At the far end of a tool's handle, a 1 mm cover plate with a 6.0 mm bore stands 5.0 mm off the frame's wall. This piece carries it there and keeps it from shifting sideways, because the plate also sets a knife's stops. A fixed barrel, 4.72 mm in diameter, rises 5.4 mm from the wall's outer face, give or take a few tenths as the stack beneath it varies. An M3 screw with a 7.5 mm head goes into the barrel and must clamp the plate. The hand's grip puts 257 N sideways on the plate here. It sees rain and sweat. One goes into each of 50,000 tools a year.

The barrel reaches only 0.4 mm into the plate, and its height varies by about as much, so it can't be trusted to locate the plate. The spacer does it instead: it fits over the barrel with a 4.8 mm bore and carries a spigot that enters the plate.

The spigot is 5.9 mm across and 0.9 mm high. It fills most of the plate's thickness but ends 0.1 mm below its face, so the screw clamps the plate and not the spigot. The side load gives 257 / (5.9 x 0.9) = 48 MPa.

The body is 7.5 mm across, to match the screw's head, and 5 mm tall. This leaves a shoulder 0.8 mm wide under the plate.

At 48 MPa, unhardened 304 stainless is enough. The blank is cold headed and pierced, and only the shoulder and spigot are ground.

CAD program (OpenSCAD, mm):

```openscad
// Right plate spacer. It sits on the tool barrel, and its spigot locates the plate.

$fn = 96;
eps = 0.01;

SHEET = 1;
BEND_R = 1.5;
TOOL_T = 2;
SHIM_T = 0.2;
TIP_ROOM = 2.5;
INSIDE = 4 * (TOOL_T + SHIM_T) + TIP_ROOM;
Z_IN = INSIDE / 2;
Z_WALL = Z_IN + SHEET;
Z_PLATE = Z_WALL + 2 * (SHEET + BEND_R);
TOOL_HOLE = 4.8;
PLAY = 0.1;
PLATE_BORE = 6;
PLATE_SPACER_D = 7.5;  // the right plate's tail sits on a spigot of its spacer
SPIGOT_D = PLATE_BORE - PLAY;
SPIGOT_H = SHEET - 0.1;  // it ends below the plate's face, so the screw's head clamps the plate

SPACER_H = Z_PLATE - Z_WALL;

difference() {
    union() {
        cylinder(d = PLATE_SPACER_D, h = SPACER_H);
        translate([0, 0, SPACER_H - eps])
            cylinder(d = SPIGOT_D, h = SPIGOT_H + eps);
    }
    translate([0, 0, -eps])
        cylinder(d = TOOL_HOLE, h = SPACER_H + SPIGOT_H + 2 * eps);
}
```
